A motor's terminal box sits on a raised pedestal, and the joint between them has to keep out dust and hosed water. I need the seal.

The pedestal's top is a flat square rim, 88 mm outside with 8 mm corners, and 81 mm inside with 4 mm corners. The box has a flat underside with a square land in its middle, 80.4 mm wide with 4.2 mm corners, that comes down level with the rim's top, within its inner edge. When the four screws are tight the land rests on metal, and the gap over the rim is 1.6 mm. The screws stand inside the land, on a 72 mm square.

The joint gets warm and may meet oil mist. 20,000 a year, please.

The gap is fixed by metal, so the seal's thickness alone sets how hard it is squeezed. A 2 mm sheet in 1.6 mm is compressed by a fifth: enough to close on a cast surface, and no amount of tightening can crush it.

NBR stands oil and warmth. The shape is flat, so a steel-rule die cuts it from sheet.

The outside follows the rim, 88 mm square with 8 mm corners. The opening is 81 mm with 4.5 mm corners. That leaves 0.3 mm round the land, which places the gasket while the box is lowered, and a band 3.5 mm wide that covers the whole rim. The screws pass inside the band, so it needs no holes that could leak.

CAD program (CadQuery, mm):

```python
"""Box gasket."""

import cadquery as cq

PEDESTAL_W = 88
PEDESTAL_CORNER = 8
PEDESTAL_WALL = 3.5
GASKET_T = 2
GASKET_PLAY = 0.3
LAND_W = PEDESTAL_W - 2 * PEDESTAL_WALL - 2 * GASKET_PLAY
BOX_GASKET_OPENING = (LAND_W + 2 * GASKET_PLAY, LAND_W + 2 * GASKET_PLAY, 4.5)

opening_l, opening_w, opening_corner = BOX_GASKET_OPENING

opening = (
    cq.Workplane("XY")
    .rect(opening_l, opening_w)
    .extrude(GASKET_T)
    .edges("|Z")
    .fillet(opening_corner)
)

result = (
    cq.Workplane("XY")
    .rect(PEDESTAL_W, PEDESTAL_W)
    .extrude(GASKET_T)
    .edges("|Z")
    .fillet(PEDESTAL_CORNER)
    .cut(opening)
)
```
